Upper half of a balance's screen housing. Datum: middle of the face's upper edge; x across, y down the face, depth square to it. Millimetres.

- **Lower shell:** joint 11 deep, 198.4 wide at the top, 204.9 at the bottom, 111.4 long; bottom edge bowed out 5.5. Screw holes at x ±89, y 43 and 86.
- **Glass, flush:** 1.1 thick on 0.3 tape, y 8.95 to 109.55, 195.1 to 201.6 wide, same bow.
- **Display:** 165 x 100, centre y 53.5, 4 deep. Its 155 x 86 touch block, centre y 57, reaches the glass.
- **Hand sensors:** infrared emitter and detector, 9 apart along y, at x ±89, y 24. Lamps at y 56.
- **Circuit board:** 9.5 deep; holes at x ±90, y 8.5 and 70; x ±36, y 108.
- **Light bar:** 50 x 3.6, through the bottom edge, 6.4 deep.

Wiped with 70% ethanol; 10 to 30 °C. 4,000 yearly; one slide per mould.

Glass, display, sensors and board all sit in this shell, so it is moulded in ABS, face up, with 2.2 mm walls. Repeated ethanol on ABS is still to be tested.

A recess 1.4 mm deep takes tape and glass flush. The gap round the glass is 0.45 mm, because ABS moves more than glass: 200 x 0.00007 x 20 K = 0.28 mm across the width.

The screen window clears the touch block by 0.9 mm all round. Above it, 4.6 mm of the recess is left as a seat for the tape. The band above the glass is the shell itself. A pocket behind it, 1.4 mm deep and 190 mm long, brings it back to 2.2 mm, since a thick band would sink. With a pocket only as long as the display, 165 mm, the last 14 mm inside each side wall would stay 3.6 mm thick and could sink. The pocket runs from y 3.2 to 6.3, but at the board's upper bosses only to 5.4, to clear their rounded roots. There, up to 3.1 mm is left between pocket and recess.

Between each emitter and detector a 1.8 mm web reaches 4.5 mm inward. Without it, light thrown back by the glass would reach the detector.

Ten bosses take the screws of board and lower shell. Their holes stop 1.7 mm short of the recess. Only the light bar's window needs the slide.

The part in FreeCAD (millimetres):

```python
"""Upper shell. Origin in the middle of the face's upper edge; y runs up the face and z out of it, so places down the face and depths are negative. Front is the face's bottom edge, rear its top."""

import FreeCAD as App
import Part
from FreeCAD import Vector
from math import radians, sqrt, tan

DRAFT = 3.5
TERM_REAR, TERM_FRONT, TERM_SIDE, TERM_BOW = 198, 204.5, 111, 5.5
SHELL, SHELL_H, BEZEL = 2.2, 11, 1
GLASS_T = 1.1
MASK_T = 0.3
BROW = 7.5  # the light band above the screen is the shell itself, and leaves room for the seal
FACE_BACK = -GLASS_T - MASK_T - SHELL
SCREEN_W, SCREEN_H, SCREEN_Y = 155, 86, -57
BROW_CORE_L = 190  # ends 2 short of the side walls, so that no thick band is left to sink
EYE_X, EYE_Y, EYE_W, EYE_L, DOT_Y, DOT_D = 89, -24, 5.5, 16, -56, 3.5
BAFFLE_T = 1.8
BAFFLE_H = 4.5
BAR_W = 50
BAR_H = 3.6
BAR_Z = -6.4
BAR_PLAY = 0.3
TERM_BOARD_TOP = -9.5
TERM_BOARD_SCREWS = [(s * 90, y) for y in (-8.5, -70) for s in (-1, 1)] + [(-36, -108), (36, -108)]
SHELL_SCREWS = [(s * 89, y) for y in (-43, -86) for s in (-1, 1)]
SIDES = (-1, 1)


def lean(height, angle=DRAFT):
    return height * tan(radians(angle))


def bosses(places, d, tip, root, draft=2):
    """Drafted round bosses or cores, d across at z = tip and widening toward z = root."""
    height = abs(root - tip)
    return [
        Part.makeCone(d / 2, d / 2 + lean(height, draft), height, Vector(x, y, tip), Vector(0, 0, root - tip))
        for x, y in places
    ]


def lofted(*levels):
    """A ruled solid through (z, outline) levels."""
    return Part.makeLoft([outline.translated(Vector(0, 0, z)) for z, outline in levels], True, True)


def rectangle(length, width):
    x, y = length / 2, width / 2
    return Part.makePolygon([Vector(-x, -y), Vector(x, -y), Vector(x, y), Vector(-x, y), Vector(-x, -y)])


def slot(length, width):
    """A slot outline along x, centred on the origin."""
    r = width / 2
    c = length / 2 - r
    return Part.Wire([
        Part.LineSegment(Vector(-c, -r), Vector(c, -r)).toShape(),
        Part.Arc(Vector(c, -r), Vector(c + r, 0), Vector(c, r)).toShape(),
        Part.LineSegment(Vector(c, r), Vector(-c, r)).toShape(),
        Part.Arc(Vector(-c, r), Vector(-c - r, 0), Vector(-c, -r)).toShape(),
    ])


def rounded_box(length, width, height, radius):
    """A box standing on the origin, with its upright edges rounded."""
    box = Part.makeBox(length, width, height, Vector(-length / 2, -width / 2, 0))
    return box.makeFillet(radius, [e for e in box.Edges if e.BoundBox.ZLength > height / 2])


def trapezoid(front, rear, y_front, y_rear, bow_front, corner):
    """An outline with straight sides, a bowed front and rounded corners."""
    b, c = Vector(front / 2, y_front), Vector(rear / 2, y_rear)
    along = (c - b).normalize()
    inward = Vector(-along.y, along.x)
    start = b + inward * corner  # the corner centres lie on a line through here, parallel to the side

    # front corner, between the bow and the side
    bow_r = ((front / 2) ** 2 + bow_front ** 2) / (2 * bow_front)
    bow_centre = Vector(0, y_front - bow_front + bow_r)
    q = start - bow_centre
    t = -q.dot(along) - sqrt(q.dot(along) ** 2 - q.dot(q) + (bow_r - corner) ** 2)
    centre = start + along * t
    f1 = bow_centre + (centre - bow_centre) * (bow_r / (bow_r - corner))
    f2 = centre - inward * corner
    f_mid = centre + (f1 + f2 - centre * 2).normalize() * corner

    # rear corner, between the side and the rear
    centre = start + along * ((y_rear - corner - start.y) / along.y)
    r1 = centre - inward * corner
    r2 = centre + Vector(0, corner)
    r_mid = centre + (r1 + r2 - centre * 2).normalize() * corner

    def flip(p):
        return Vector(-p.x, p.y)

    return Part.Wire([
        Part.Arc(flip(f1), Vector(0, y_front - bow_front), f1).toShape(),
        Part.Arc(f1, f_mid, f2).toShape(),
        Part.LineSegment(f2, r1).toShape(),
        Part.Arc(r1, r_mid, r2).toShape(),
        Part.LineSegment(r2, flip(r2)).toShape(),
        Part.Arc(flip(r2), flip(r_mid), flip(r1)).toShape(),
        Part.LineSegment(flip(r1), flip(f2)).toShape(),
        Part.Arc(flip(f2), flip(f_mid), flip(f1)).toShape(),
    ])


def terminal_plan(inset=0, rear=0):
    """The terminal's outline, drawn in all round, and further at the rear."""
    narrow = 2 * inset
    return trapezoid(TERM_FRONT - narrow, TERM_REAR - narrow, inset - TERM_SIDE, -inset - rear, TERM_BOW, max(2.4 - inset, 0.8))


def upper_room(inset):
    return lofted((-SHELL_H, terminal_plan(inset - 0.2)), (FACE_BACK, terminal_plan(inset - 0.05)))


def face_windows(margin=0):
    depth = -FACE_BACK
    screen = rounded_box(SCREEN_W + 0.8 + margin, SCREEN_H + 0.8 + margin, depth, 0.5)
    windows = [screen.translated(Vector(0, SCREEN_Y, FACE_BACK))]
    eye = Part.Face(slot(EYE_L + margin, EYE_W + margin)).extrude(Vector(0, 0, depth))
    eye = eye.rotated(Vector(0, 0, 0), Vector(0, 0, 1), 90)
    bar_w = EYE_W + margin + 2
    eye = eye.cut(Part.makeBox(bar_w, BAFFLE_T, depth + 2, Vector(-bar_w / 2, -BAFFLE_T / 2, -1)))
    for s in SIDES:
        windows += eye.translated(Vector(s * EYE_X, EYE_Y, FACE_BACK)).Solids
        windows.append(Part.makeCylinder((DOT_D + margin) / 2, depth, Vector(s * EYE_X, DOT_Y, FACE_BACK)))
    return windows


def bar_core():
    core = rounded_box(BAR_W + BAR_PLAY, BAR_H + BAR_PLAY, 2 * TERM_BOW, 0.5)
    core = core.rotated(Vector(0, 0, 0), Vector(1, 0, 0), 90)
    return core.translated(Vector(0, -TERM_SIDE, BAR_Z))


def brow_core():
    """Cores the brow out to an even wall, and passes round the board's upper bosses."""
    length, width = BROW_CORE_L, BROW + BEZEL - 2 * SHELL - 1
    height = GLASS_T + MASK_T
    narrow = 2 * lean(height, 10)
    core = lofted((FACE_BACK, slot(length, width)), (FACE_BACK + height, slot(length - narrow, width - narrow)))
    core = core.translated(Vector(0, -(BROW + BEZEL + 1) / 2, 0))
    return core.cut(bosses(TERM_BOARD_SCREWS, 6.2, FACE_BACK, 0))  # clear of the bosses' rounded roots


shell = lofted((-SHELL_H, terminal_plan(-0.2)), (0, terminal_plan()))
shell = shell.cut(lofted((-GLASS_T - MASK_T, terminal_plan(BEZEL, rear=BROW)), (0, terminal_plan(BEZEL - 0.05, rear=BROW))))
shell = shell.cut(upper_room(SHELL))
for places, tip, d in (TERM_BOARD_SCREWS, TERM_BOARD_TOP, 2.2), (SHELL_SCREWS, -SHELL_H, 2.9):
    shell = shell.fuse(bosses(places, 2.1 * d, tip, FACE_BACK, 1)).removeSplitter()
    shell = shell.cut(bosses(places, 0.75 * d, FACE_BACK + 0.5, tip, 0.5))
shell = shell.makeFillet(0.5, [e for e in shell.Edges if abs(e.CenterOfMass.z - FACE_BACK) < 0.01])
shell = shell.cut(face_windows(1))

narrow = 2 * lean(BAFFLE_H, 1)
baffle = lofted(
    (FACE_BACK - BAFFLE_H, rectangle(EYE_W + 3 - narrow, BAFFLE_T - narrow)),
    (FACE_BACK, rectangle(EYE_W + 3, BAFFLE_T)),
)
shell = shell.fuse([baffle.translated(Vector(s * EYE_X, EYE_Y, 0)) for s in SIDES]).removeSplitter()
shell = shell.cut(brow_core())
shell = shell.cut(bar_core())

result = shell
Part.show(result)
```
